Behind a glowing triangular lens in the right front corner of a mobile robot, this part holds the LED board, shuts the light in and gives the lens and the 4 mm side cover around it something to be bonded to. Looking square at the board, and measuring from the lit area's lower corner next to the nose, that area is 212 wide and rises to 114 at the flank end, and the lens reaches 4 to 8 past its edges and 7 past that corner; the board, 1.6 thick, spans 48 to 200 across and 7 to 92 up, with screw holes at (83, 22) and (188, 42) and its plug behind (176, 72). The inner face of lens and cover is curved and bulges to about 33 ahead of the board, about 12 is free behind it, where the front caster's mount swings, and 400 are needed a year in a dry, dusty place.

A dish with a rim does all three jobs, and its curved rim and screw bosses call for moulding. White ABS throws stray light back toward the lens and needs no paint.

The rim is 12 wide and 2.5 thick and follows the inner face of the cover. Its front stays smooth, so lens and cover both bond to it and no dust enters the dish from the front. At the nose end, though, an even 12 round the dish's mouth would give the rim an outer corner of radius 19, which stops about 8 short of the lens's tip and leaves the cover round the tip nothing to bond to. The rim's outer corner there therefore has a radius of 12, which takes it about 4 past the lens.

The dish has 2.5 mm walls with about 3° of draft, so it leaves the mould straight along the line of sight. Its floor is 8 behind the board, which leaves about 4 of the free depth. Inside corners have a radius of 1.25 and the floor's outer edge 3.75, which keeps the wall even.

Two bosses carry the board. Their pilot holes run right through the floor, which lets a 2.9 x 9.5 tapping screw nearly 8 mm in, a little over 5 of it with full thread. A 16 mm hole lets the plug through, but left open it would also let in dust from inside the robot. Once the plug is in, a self-adhesive foam disc 25 across and 2 thick, slit for the wires, is therefore stuck over the hole from behind. It takes about half of the 4 that are free there.

The part in CadQuery (millimetres):

```python
"""Right lamp housing, in its place on the robot: the origin is on the ground midway between the drive wheels, the nose points to -y and z up.
The left one is drawn first and mirrored; in its LAMP_VIEW the corner that the brief measures from is at (-78, 76)."""

import math
import cadquery as cq

WIDTH = 700
HEM_Z = 62
SHOULDER_Z = 264
ROOF_Z = 292
WALL = 4
DRAFT = 2.5
NOSE_Y = (470, 458, 423)  # control points of the nose's profile, from hem to shoulder
TAIL_Y = 432
CROWN = (48, 18, 75)  # how far the roof's edge rolls in at nose, side and tail
NOSE_R, NOSE_CORNER_R, TAIL_R, TAIL_CORNER_R = 1000, 138, 1300, 110
LAMP_CORNERS, LAMP_CREST = ((-78, 76), (134, 76), (124, 190)), (26, 146)  # mouth of the housing
LAMP_FLOOR, LAMP_WALL, LAMP_FLANGE, LAMP_BOARD_W = 457, 2.5, 12, 465
LAMP_FILLET = LAMP_WALL / 2
LAMP_SCREWS, LAMP_PLUG = ((5, 98), (110, 118)), (98, 148)


def polar(r, degrees, centre=(0, 0)):
    return centre[0] + r * math.cos(math.radians(degrees)), centre[1] + r * math.sin(math.radians(degrees))


def view(degrees):
    """An upright plane that faces the nose at 0 and the left flank at 90."""
    return cq.Plane((0, 0, 0), (*polar(1, degrees), 0), (*polar(1, degrees - 90), 0))


LAMP_ANGLE = 26
LAMP_VIEW = view(LAMP_ANGLE)
FAR = 700
LEAN = math.tan(math.radians(DRAFT))


def reach(z):
    """How far nose, side and tail stand from the centre at height z; above the shoulder they roll in by a quarter ellipse."""
    t = (z - HEM_Z) / (SHOULDER_Z - HEM_Z)
    nose = (1 - t) ** 2 * NOSE_Y[0] + 2 * t * (1 - t) * NOSE_Y[1] + t * t * NOSE_Y[2]
    roll = 1 - math.sqrt(1 - min(max(z - SHOULDER_Z, 0) / (ROOF_Z - SHOULDER_Z), 1) ** 2)
    return [r - c * roll for r, c in zip((nose, WIDTH / 2 - (z - HEM_Z) * LEAN, TAIL_Y - (z - HEM_Z) * LEAN), CROWN)]


def level(z, nose, side, tail, less):
    """One level of the body: bowed ends, round corners and straight flanks."""
    ends = []
    for way, end, big, small in ((-1, nose, NOSE_R - less, NOSE_CORNER_R - less), (1, tail, TAIL_R - less, TAIL_CORNER_R - less)):
        a = math.degrees(math.acos((side - small) / (big - small)))
        centre = polar(big - small, a, (0, end - big))
        ends.append([(x, way * y) for x, y in (*(polar(small, b, centre) for b in (0, a / 2, a)), (0, end))])
    (f0, f1, f2, f3), (r0, r1, r2, r3) = ends
    right = lambda p: (-p[0], p[1])
    return (
        cq.Workplane("XY", origin=(0, 0, z))
        .moveTo(*right(f2))
        .threePointArc(f3, f2)
        .threePointArc(f1, f0)
        .lineTo(*r0)
        .threePointArc(r1, r2)
        .threePointArc(r3, right(r2))
        .threePointArc(right(r1), right(r0))
        .lineTo(*right(f0))
        .threePointArc(right(f1), right(f2))
        .close()
        .val()
    )


def skin(depth):
    """The body as one solid, so far under its outside. It runs on below the hem."""
    row = lambda z: [min(reach(z + up)[k] - out for out, up in (polar(depth, a) for a in range(91))) for k in range(3)]
    foot, rise = HEM_Z - 20 - depth, ROOF_Z - depth - SHOULDER_Z
    wall = [level(z, *row(z), depth) for z in (foot + (SHOULDER_Z - foot) * k / 3 for k in range(4))]
    crown = [level(SHOULDER_Z + rise * up, *row(SHOULDER_Z + rise * up), depth + (CROWN[1] - depth) * (1 - out)) for out, up in (polar(1, a) for a in range(0, 91, 15))]
    return cq.Workplane(obj=cq.Solid.makeLoft(wall)).union(cq.Workplane(obj=cq.Solid.makeLoft(crown)))


def lamp_outline(z, grow, tip=7):
    """The mouth of the housing, at z in LAMP_VIEW; tip is the radius of its corner next to the nose, before it grows."""
    a, b, c = LAMP_CORNERS
    face = cq.Face.makeFromWires(cq.Workplane("XY").moveTo(*a).lineTo(*b).lineTo(*c).threePointArc(LAMP_CREST, a).close().val())
    for p, r in zip(LAMP_CORNERS, (tip, 9, 14)):
        if r:
            face = face.fillet2D(r, cq.selectors.NearestToPointSelector((*p, 0)).filter(face.Vertices()))
    return face.outerWire().offset2D(grow)[0].moved(cq.Location(LAMP_VIEW) * cq.Location((0, 0, z)))


def lamp_cup(inside):
    """The lamp housing's dish with 3 degrees of draft and a rounded floor, outside or inside, running out through the skin."""
    low, grow, r = (LAMP_FLOOR + LAMP_WALL, -2, LAMP_FILLET) if inside else (LAMP_FLOOR, LAMP_WALL - 2, LAMP_FILLET + LAMP_WALL)
    cup = cq.Solid.makeLoft([lamp_outline(low + h, grow + h * 0.05) for h in (0, 60)], True)
    return cq.Workplane(obj=cup).faces(cq.selectors.DirectionMinMaxSelector(LAMP_VIEW.zDir, False)).edges().fillet(r)


def lamp_cone(q, z, r1, r2):
    """A cone at q in LAMP_VIEW, from z to the board."""
    return cq.Solid.makeCone(r1, r2, LAMP_BOARD_W - z, LAMP_VIEW.toWorldCoords((*q, z)), LAMP_VIEW.zDir)


def lamp_bosses():
    return [lamp_cone(q, LAMP_FLOOR + 1, 3.4, 3.2) for q in LAMP_SCREWS]


def lamp_cores():
    """Pilot holes of the board's screws, and the way for its plug, which a slit foam disc closes from behind."""
    cones = [(q, 1.15) for q in LAMP_SCREWS] + [(LAMP_PLUG, 8)]
    return [lamp_cone(q, LAMP_FLOOR, r, r + 0.08) for q, r in cones]


def make_left_lamp_housing():
    cup, back = lamp_cup(False), skin(WALL + LAMP_WALL)
    housing = (
        cq.Workplane(LAMP_VIEW)
        .add(lamp_outline(400, LAMP_FLANGE, 0))  # grown from a sharp tip, so that it reaches past the lens's
        .toPending()
        .extrude(FAR - 400)
        .cut(back)
        .union(cup)
        .intersect(skin(WALL))
        .cut(lamp_cup(True))
    )
    wall, flange = cup.shells().val(), back.shells().val()

    def behind_flange(edge):
        middle = cq.Vertex.makeVertex(*edge.positionAt(0.5).toTuple())
        return max(wall.distance(middle), flange.distance(middle)) < 0.01

    housing = housing.edges().filter(behind_flange).fillet(LAMP_FILLET)  # only behind the flange; its front stays smooth for the lens
    for boss in lamp_bosses():
        housing = housing.union(boss)
    for core in lamp_cores():
        housing = housing.cut(core)
    return housing


def make_right_lamp_housing():
    return make_left_lamp_housing().mirror("YZ")


result = make_right_lamp_housing()
```
